The outer half of a drone's arm hinge fixes a tube to its pivot. Sizes are in mm from the tube's axis directly above the pivot, x outward.

- The tube is 40 mm outside and starts at x = 30. A metal liner inside it reaches back to x = 12 at 32.3 mm diameter, and takes M4 screws from below at x = 36 and 64. The motor's leads, two of 5.5 mm and one of 2.5, come from the fixed half and run through this part and the liner, 9 below the axis.
- The pivot post is 6.5 mm, 27 below the axis, between lugs 40.9 apart at that height. A rubber friction washer, 14 across and 0.8 thick, sits on the post at each side, between lug and this part.
- With the arm raised, the tube lies in a roof-shaped nose, 40.4 inside and 48 outside, tapering to 44.6 between x = 67 and 76, and cut off 8 below the axis. This part must complete that round and its 52 x 6 thread (three turns from x = 38), so that a sleeve can screw over both.
- The arm folds down 100 degrees and rests on stops in the fixed half, 24.5 below its axis.
- The pivot pushes upward with up to 1.1 kN.
- Outdoors; make 1,800 a year.

Collar, half-thread and hinge eye come out as one moulding in glass-filled nylon, which suits 1,800 a year and runs on a steel post without grease.

The collar is 39.8 mm outside and 32.4 inside, so it slips over the liner and butts against the tube's end. Under the tube a cradle 3.9 mm thick carries the lower part of the thread. It stops 11 mm below the axis, 3 mm clear of the nose's edge. The screw heads are sunk into it so that the sleeve passes over them.

Three cheeks lead down to the pivot instead of one thick block, which would sink and warp. At the post they add up to about 12.6 mm, so bearing pressure is 1,100 / (6.5 x 12.6) = 13 MPa. The eye keeps 4.2 mm of wall round its 6.6 mm hole. The cheeks' heels meet the stops when the arm is down.

The model, in build123d:

```python
"""Pivot fitting."""

import math
from functools import cache
from build123d import *

CLEAR = {3: 3.4, 4: 4.5, 5: 5.5, 6: 6.6}  # clearance holes, ISO 273 medium
DRAFT = 1
FOLD_DROP = 27
FOLD_RANGE = 100
TUBE_D, TUBE_BORE = 40, 36  # stock roll-wrapped tube
NOSE_FROM = 20
NOSE_TAPER = 67
NOSE_END = 76
NOSE_D = 48
NOSE_TIP_D = 44.6
HEEL_PAD = (-27, 5, 24.5)
POST_HOLE = 6.6
THREAD_D, THREAD_PITCH, THREAD_FROM, THREAD_TURNS, THREAD_CREST = 52, 6, 38, 3, 1.2
COLLAR_END, SHELL_FROM, FITTING_BORE, FITTING_HALF, FITTING_BEVEL = 30, 27, 32.4, 20, (14, 3)
EYE_R, HEEL_REACH, CHEEK_T, KEEL_T, SHELL_RISE = 7.5, 23, 4.3, 5.4, -11
FITTING_SCREWS = (36, 64)
SLEEVE_SEAT = 53


def sin(angle):
    return math.sin(math.radians(angle))


def cos(angle):
    return math.cos(math.radians(angle))


def tan(angle):
    return math.tan(math.radians(angle))


X, Y, Z = Vector(1, 0, 0), Vector(0, 1, 0), Vector(0, 0, 1)
SLEEVE_LOCKED = NOSE_END - SLEEVE_SEAT


def outline(points, on=Plane.XY, corner=0):
    with BuildSketch(on) as sketch:
        Polygon(*points, align=None)
        if corner:
            fillet(sketch.vertices(), corner)
    return sketch.sketch


def turn(profile, axis=Axis.Z, mode=Mode.ADD):
    """Revolves (radius, z) about Z, or (x, radius) about X."""
    revolve(outline(profile, Plane.XZ), axis, mode=mode)


def turned(profile):
    """A solid of (x, radius) about X."""
    return Solid.revolve(outline(profile, Plane.XZ).face(), 360, Axis.X)


def rod(at, way, d, length, mode=Mode.ADD):
    add(Solid.make_cylinder(d / 2, length, Plane(at, z_dir=way)), mode=mode)


def hole(at, way, d, depth):
    rod(at, way, d, depth, Mode.SUBTRACT)


def block(x, y, z, mode=Mode.ADD):
    add(Solid.make_box(x[1] - x[0], y[1] - y[0], z[1] - z[0], Plane((x[0], y[0], z[0]))), mode=mode)


def both(half):
    return -half, half


def helix(start, turns, outer, land, inner):
    """A 60 degree thread about X with a flat of width land at its outer diameter, half a turn to a solid."""
    flank = (outer - inner) / 2 * tan(30)
    ridge = Face(Wire.make_polygon([(inner / 2, 0, -land / 2 - flank), (outer / 2, 0, -land / 2), (outer / 2, 0, land / 2), (inner / 2, 0, land / 2 + flank)]))
    half = Solid.sweep(ridge, Wire([Edge.make_helix(THREAD_PITCH, THREAD_PITCH / 2, outer / 2)]), is_frenet=True)
    return [Rot(0, 90, 0) * Pos(0, 0, start + i * THREAD_PITCH / 2) * Rot(0, 0, 90 + 180 * i) * half for i in range(round(2 * turns))]


@cache
def threaded_nose():
    """The round that the fixed half's nose and this part's cradle share."""
    with BuildPart() as nose:
        turn([(0, 0), (0, NOSE_D / 2), (NOSE_TAPER, NOSE_D / 2), (NOSE_END, NOSE_TIP_D / 2), (NOSE_END, 0)], Axis.X)
        for piece in helix(THREAD_FROM, THREAD_TURNS, THREAD_D, THREAD_CREST, NOSE_D - 1):
            add(piece)
    return nose.part


def about_pivot(x, z):
    """Where a point of the fixed half, taken from the pivot, lies on this part when the arm is right down."""
    return x * cos(FOLD_RANGE) - z * sin(FOLD_RANGE), x * sin(FOLD_RANGE) + z * cos(FOLD_RANGE) - FOLD_DROP


@cache
def fitting_bore():
    start = -20
    return turned([(start, 0), (start, FITTING_BORE / 2 + (COLLAR_END - start) * tan(DRAFT)), (COLLAR_END, FITTING_BORE / 2), (COLLAR_END, 0)])


@cache
def tube_room():
    """All that lies over the cradle, beyond the collar's drafted end."""
    with BuildPart() as room:
        rod((SHELL_FROM, 0, 0), X, TUBE_D + 0.2, NOSE_END)
        block((SHELL_FROM, SHELL_FROM + NOSE_END), both(TUBE_D + 5), (SHELL_RISE, TUBE_D))
        split(bisect_by=Plane((COLLAR_END, 0, -TUBE_D / 2), z_dir=(cos(DRAFT), 0, sin(DRAFT))))
    return room.part


@cache
def fitting_moulding():
    """A collar and a cradle for the tube's end, on three cheeks that carry the pivot and the heel."""
    tube_r, stop, depth = TUBE_D / 2, FOLD_DROP - HEEL_PAD[2], 2 * FOLD_DROP
    heel = [about_pivot(-2, stop), about_pivot(-HEEL_REACH, stop), about_pivot(-HEEL_REACH + 1, stop - 5), (NOSE_FROM + 1, -NOSE_D / 2 + 0.5),
            (SHELL_FROM + 1, -NOSE_D / 2 + 0.5), (COLLAR_END, SHELL_RISE - 1), (COLLAR_END, 0), (0, 0), (0, -FOLD_DROP)]
    lean = depth * tan(DRAFT / 2)
    with BuildPart() as cheeks:
        with BuildSketch(Plane.XZ) as side:
            add(outline(heel))
            with Locations((0, -FOLD_DROP)):
                Circle(EYE_R)
        extrude(amount=FITTING_HALF + 1, both=True)
        with BuildSketch(Plane.YZ):
            for left, right in ((-FITTING_HALF, CHEEK_T - FITTING_HALF), both(KEEL_T / 2), (FITTING_HALF - CHEEK_T, FITTING_HALF)):
                add(outline([(right, 0), (left, 0), (left + lean, -depth), (right - lean, -depth)]))
        extrude(amount=depth, both=True, mode=Mode.INTERSECT)
        turn([(SLEEVE_LOCKED - 4, depth), (SLEEVE_LOCKED - 2, NOSE_D / 2 - 0.2), (NOSE_END, NOSE_D / 2 - 0.2), (NOSE_END, depth)], Axis.X, Mode.SUBTRACT)
    with BuildPart() as fitting:
        add(threaded_nose())
        extrude(outline([(y * (FITTING_HALF + z * tan(DRAFT / 2)), z) for y, z in ((1, SHELL_RISE), (-1, SHELL_RISE), (-1, -depth), (1, -depth))], Plane.YZ),
                NOSE_END, dir=X, mode=Mode.INTERSECT)
        split(bisect_by=Plane((SHELL_FROM, 0, SHELL_RISE), z_dir=(cos(DRAFT), 0, sin(DRAFT))))
        rod((0, 0, 0), X, TUBE_D - 0.2, COLLAR_END)
        add(cheeks.part)
        extrude(outline([(0, FITTING_BEVEL[1]), (FITTING_BEVEL[0], tube_r + 1), (0, tube_r + 1)], Plane.XZ), TUBE_D, both=True, mode=Mode.SUBTRACT)
        add([fitting_bore(), tube_room()], mode=Mode.SUBTRACT)
    return fitting.part


FITTING_SINK = NOSE_D / 2 - 0.5  # the countersunk heads lie under the sleeve's thread

with BuildPart() as fitting:
    add(fitting_moulding())
    hole((0, -FITTING_HALF, -FOLD_DROP), Y, POST_HOLE, 2 * FITTING_HALF)
    for x in FITTING_SCREWS:
        hole((x, 0, -TUBE_BORE / 2), -Z, CLEAR[4], 10)
        with Locations((x, 0, -FITTING_SINK - 1)):
            Cone(5.5, 2, 3.5, align=(Align.CENTER, Align.CENTER, Align.MIN), mode=Mode.SUBTRACT)

result = fitting.part
```
